A battery sits snugly in a well behind a screwed hatch on a worn machine, and gloved fingers can't get round it. This part draws it out.

- The well is 72 mm high, 137 wide and 43.8 deep, measured from the hatch's inner face.
- The battery is 71 mm high, 136 wide and 43 thick, and weighs 0.78 kg. Its front and back edges are rounded to 3 mm. Its front face lies 0.4 mm behind the hatch.
- Two plug holes of 22 mm pierce the well's floor, 53 mm either side of its middle and 20 above it. They must stay clear.
- One end can be fixed to the well's upper wall. The other must be easy to find once the hatch is off.
- It is used about once a shift, in dust and damp.
- 100 a year.

Gaps of half a millimetre round the battery leave room for tape and little else. I use polyester tape 0.3 mm thick: it fits the 0.5 mm above and below the battery, and the 0.4 mm behind the hatch.

One end is bonded to the upper wall, starting 8 mm in from the hatch. The tape runs down that wall, across the floor behind the battery, up the lower wall and back over the battery's face. Pulling the free end shortens the loop and pushes the battery out from behind. The free end covers 56 mm of the face, enough for a gloved grip.

At 25 mm wide it passes between the plug holes with 29.5 mm to spare on each side. It is a plain strip about 205 mm long, cut from the roll. Its folds come from the well, so it needs no forming.

The part in CadQuery (millimetres):

```python
"""Pull ribbon. Passes behind the battery; its free end draws it out.
X is up, Y out toward the hatch and Z across, from the well's middle at the hatch's inner face."""

import cadquery as cq

BATTERY = (136, 43, 71)
RIBBON_T = 0.3
BEND_R = 2  # outside of the bends

h, floor = BATTERY[2] / 2 + 0.5, -BATTERY[1] - 0.8
top = -0.05

ribbon = (
    cq.Workplane("XY", origin=(0, 0, -12.5))
    # outer side
    .moveTo(h, -8)
    .lineTo(h, floor + BEND_R)
    .tangentArcPoint((h - BEND_R, floor), relative=False)
    .lineTo(-h + BEND_R, floor)
    .tangentArcPoint((-h, floor + BEND_R), relative=False)
    .lineTo(-h, top - BEND_R)
    .tangentArcPoint((-h + BEND_R, top), relative=False)
    .lineTo(20, top)
    # back along the inner side
    .lineTo(20, top - RIBBON_T)
    .lineTo(-h + BEND_R, top - RIBBON_T)
    .tangentArcPoint((-h + RIBBON_T, top - BEND_R), relative=False)
    .lineTo(-h + RIBBON_T, floor + BEND_R)
    .tangentArcPoint((-h + BEND_R, floor + RIBBON_T), relative=False)
    .lineTo(h - BEND_R, floor + RIBBON_T)
    .tangentArcPoint((h - RIBBON_T, floor + BEND_R), relative=False)
    .lineTo(h - RIBBON_T, -8)
    .close()
    .extrude(25)
)

result = ribbon
```
